The outer end of a toy's mainspring goes round a pillar and comes back to lie on itself. This rivet keeps that eye shut. The strip is 5.5 mm wide and 0.2 mm thick, and softened at this end. The two layers measure 0.43 mm together, with a 1.5 mm hole through both and 3.8 mm of lap.

Overwinding pulls the eye with 52 N. The two sides of the loop share that pull, but allow for all of it on the rivet. The joint moves with the spring at every winding and must never work loose. It is closed before the spring goes into the motor, so both faces can be reached. 16,000 a year.

With all 52 N on it, a 1.45 mm shank sees 52 / 1.65 = 32 MPa in shear, so strength is easy. The task is to hold two very thin layers flat.

I head it from soft C10C wire, which can be riveted cold. The made head is 2.6 mm across and 0.3 mm thick. The shank has 0.05 mm of play in the hole. After fitting, the tail is spread to 2.2 mm and 0.3 mm thick. That takes 0.3 x (2.2 / 1.45)² = 0.7 mm of shank beyond the 0.43 mm lap, so the blank's shank is 1.1 mm long.

Both heads stay well inside the 3.8 mm lap and the strip's width.

CAD program (build123d, mm):

```python
"""Spring rivet."""

from build123d import *

PIVOT_PLAY = 0.05
MAINSPRING_T = 0.2
SPRING_RIVET_HEAD_D = 2.6
RIVET_HEAD_T = 0.3
RIVET_HOLE = 1.5
RIVET_TAIL_D = 2.2
BELOW = (Align.CENTER, Align.CENTER, Align.MAX)
ABOVE = (Align.CENTER, Align.CENTER, Align.MIN)
LAP_T = 2 * MAINSPRING_T + 0.03  # over both layers of the lap
riveted = True

shank = RIVET_HOLE - PIVOT_PLAY
with BuildPart() as rivet:
    Cylinder(SPRING_RIVET_HEAD_D / 2, RIVET_HEAD_T, align=ABOVE)
    Cylinder(shank / 2, LAP_T + (0 if riveted else RIVET_HEAD_T * (RIVET_TAIL_D / shank) ** 2), align=BELOW)
    if riveted:
        with Locations((0, 0, -LAP_T)):
            Cylinder(RIVET_TAIL_D / 2, RIVET_HEAD_T, align=BELOW)

result = rivet.part
```
